This single-use tip carries the sample for a 20 µL air-displacement pipette. 20 million are needed a year.

- Shaft, measured up from its end: 5.05 mm nose, cone from 3.03 to 4.15 mm, 5.2 mm land up to 7 mm. Diameters are ±0.01 mm; the end edge is rounded 0.15 mm.
- A 9 N push seats the tip airtight; pushing harder must not jam it.
- An ejector sleeve, 5.5 mm bore, releases it with 1 to 8 N.
- It hangs in a tray's 4.9 mm hole, which reacts the 9 N. Room: 17 mm above the tray's top, 38 mm below.
- It holds 20 µL, at least 10 mm below the shaft, with marks at 2 and 10 µL, and drains cleanly.
- The last 25 mm pass a 2.5 mm opening. The point stays within 0.5 mm of the shaft's axis.
- It bears water, ethanol, dilute bleach and 121 °C steam.

Steam at 121 °C and the solvents point to medical polypropylene, and 20 million a year to injection moulding in one piece.

Sealing and stopping are kept apart, so a hard push can't jam the tip. A 5.15 mm bead near the free edge presses 0.05 mm on the land, about 1% of strain. A shelf 6.2 mm from the mouth takes the rest of the push. Just above it, a 5.09 mm band steadies the nose, and its play lets the point stray about 0.2 mm. The 6.1 mm rim gives the ejector a face.

Twelve ribs end in a 5.68 mm shoulder that rests on the tray, without the thick section of a solid collar. Six gussets guide the tip into the hole.

The slender bore holds 26.9 µL below the funnel and has no step where it is wetted. The marks are small steps outside. Apart from the small gate marks, the outside diameters fall toward the point, so the cavity needs no split; the bead strips off the core with 2.3% of stretch.

CAD program (build123d, mm):

```python
"""Tip. Every _Z is a distance from the mouth, down toward the point; the seated shaft's end is at Z = 6.2."""

from math import cos, radians, tan
from build123d import *

LENGTH = 48.6
DRAFT = 0.5
RIM_D, RIM_Z = 6.1, 0.55  # the pipette's ejector pushes on its face
SOCKET_D, SOCKET_Z, SOCKET_END_Z = 5.95, 0.8, 6.5
BODY_D, BODY_Z = 4.8, 7.0  # floor between the ribs
RIBS, RIB_W, RIB_END_W, RIB_SINK = 12, 0.65, 0.5, 0.01  # the crests run on just under the socket's cone
SHOULDER_Z = 15.0  # the rib ends rest on a 96-place rack's tray: holes of 4.9 at 9 pitch
CREST_R, ROOT_R = 0.15, 0.1
GATES, GATE_D, GATE_H, GATE_Z = 2, 0.4, 0.05, 5.9  # gate marks beside the stop shelf
FUNNEL_D = 4.65
NECK_D, NECK_Z = 2.35, 17.3
GUSSETS, GUSSET_W, KNEE_W, TOE_W = 6, 0.55, 0.5, 0.4
GUSSET_D, KNEE_D, TOE_D, TOE_Z = 4.6, 4.55, 2.1, 20.8
MARKS = [(1.85, 1.1, 28.5), (1.25, 0.74, 40.4)]  # diameter, bore, place; the bores give 10 µL and 2 µL
MARK_STEP, MARK_L = 0.05, 0.1
POINT_D = 0.8
SHAFT_D, NOSE_D = 5.2, 5.05
LAND_Z = 2.05
SEAL_PRESS, BEAD_Z, BEAD_R = 0.05, 0.3, 0.3  # on the diameter; the bead's bore is moulded to ±0.02
LEAD_ANGLE = 45
RAMP_ANGLE, RAMP_Z = 7, 0.8  # the bead strips off the core on this ramp, by half of the 5% that warm PP bears
BAND_PLAY, BAND_Z, BAND_LEAD = 0.04, 5.4, 0.15  # the band steadies the shaft's nose
SHELF_D, SHELF_Z = 4.2, 6.2  # stops the shaft's end
BODY_BORE_D, FUNNEL_BORE_D = 4.0, 3.8
NECK_BORE_D, BLEND_R = 1.65, 1.0
ORIFICE_D = 0.35


def drafted(d, length):
    """What a diameter falls to over a length toward the point."""
    return d - 2 * length * tan(radians(DRAFT))


def flank(angle, length):
    """The bore on a cone that touches the bead, a length from its crest."""
    return BEAD_D + 2 * (BEAD_R - BEAD_R / cos(radians(angle)) + length * tan(radians(angle)))


SOCKET_END_D = drafted(SOCKET_D, SOCKET_END_Z - SOCKET_Z)
RIB_D = SOCKET_END_D - 2 * RIB_SINK
SHOULDER_D = drafted(RIB_D, SHOULDER_Z - SOCKET_END_Z)
GATE_R = drafted(SOCKET_D, GATE_Z - SOCKET_Z) / 2
BEAD_D, BAND_D = SHAFT_D - SEAL_PRESS, NOSE_D + BAND_PLAY
MOUTH_D, BORE_D = flank(LEAD_ANGLE, BEAD_Z), flank(RAMP_ANGLE, RAMP_Z - BEAD_Z)
FIN_TURN = 180 / RIBS


def half(*stations):
    """Points of a half section, from (diameter, place) pairs."""
    return [(d / 2, z) for d, z in stations]


def make_fin(foot_d, *stations):
    """A rib or gusset with a rounded crest, through (diameter over the crest, place, width) stations."""
    with BuildPart() as fin:
        for d, z, width in stations:
            with BuildSketch(Plane.XY.offset(z)):
                with Locations((foot_d / 2, 0)):
                    RectangleRounded((d - foot_d) / 2, width, CREST_R, align=(Align.MIN, Align.CENTER))
        loft(ruled=True)
    return fin.part


def make_outside():
    """The tip before it is hollowed."""
    steps = [s for d, _, z in MARKS for s in ((d, z), (d - MARK_STEP, z + MARK_L))]
    rib = make_fin(FUNNEL_BORE_D, (RIB_D, SOCKET_END_Z, RIB_W), (SHOULDER_D, SHOULDER_Z, RIB_END_W))
    gusset = make_fin(POINT_D, (GUSSET_D, SHOULDER_Z, GUSSET_W), (KNEE_D, NECK_Z, KNEE_W), (TOE_D, TOE_Z, TOE_W))
    with BuildPart() as outside:
        with BuildSketch(Plane.XZ):
            Polygon(*half((0, 0), (RIM_D, 0), (drafted(RIM_D, RIM_Z), RIM_Z), (SOCKET_D, SOCKET_Z),
                          (SOCKET_END_D, SOCKET_END_Z), (BODY_D, BODY_Z), (FUNNEL_D, SHOULDER_Z), (NECK_D, NECK_Z),
                          *steps, (POINT_D, LENGTH), (0, LENGTH)), align=None)
        revolve(axis=Axis.Z)
        with PolarLocations(0, RIBS, start_angle=-FIN_TURN):
            add(rib)
        fillet(outside.edges(Select.NEW).sort_by(SortBy.LENGTH)[-2 * RIBS:], ROOT_R)
        with PolarLocations(0, GUSSETS, start_angle=FIN_TURN):
            add(gusset)
    return outside.part


def make_bore(bead_set=0):
    """The passage from mouth to orifice, with no step where it is wetted. The core is bead_set smaller at the bead."""
    band_z = BAND_Z + BAND_LEAD
    with BuildPart() as bore:
        with BuildSketch(Plane.XZ) as section:
            with BuildLine():
                bead = CenterArc(((BEAD_D - bead_set) / 2 + BEAD_R, BEAD_Z), BEAD_R, 180 + LEAD_ANGLE, -LEAD_ANGLE - RAMP_ANGLE)
                Polyline(*half((0, LENGTH), (0, 0), (MOUTH_D - bead_set, 0)), bead @ 0)
                Polyline(bead @ 1, *half((BORE_D, RAMP_Z), (drafted(BORE_D, BAND_Z - RAMP_Z), BAND_Z),
                                         (drafted(BAND_D, band_z - SHELF_Z), band_z), (BAND_D, SHELF_Z), (SHELF_D, SHELF_Z),
                                         (BODY_BORE_D, SOCKET_END_Z), (FUNNEL_BORE_D, SHOULDER_Z), (NECK_BORE_D, NECK_Z),
                                         *((d, z) for _, d, z in MARKS), (ORIFICE_D, LENGTH), (0, LENGTH)))
            make_face()
            fillet(section.vertices().filter_by_position(Axis.Y, RAMP_Z, LAND_Z), BLEND_R)
            fillet(section.vertices().filter_by_position(Axis.Y, SHOULDER_Z, NECK_Z), BLEND_R)
            fillet(section.vertices().filter_by_position(Axis.Y, SHELF_Z, SOCKET_END_Z), ROOT_R)
        revolve(axis=Axis.Z)
    return bore.part


with BuildPart() as tip:
    add(make_outside())
    with Locations((0, 0, GATE_Z)), PolarLocations(GATE_R, GATES):
        Cylinder(GATE_D / 2, 2 * GATE_H, rotation=(0, 90, 0))
    add(make_bore(), mode=Mode.SUBTRACT)

result = tip.part
```
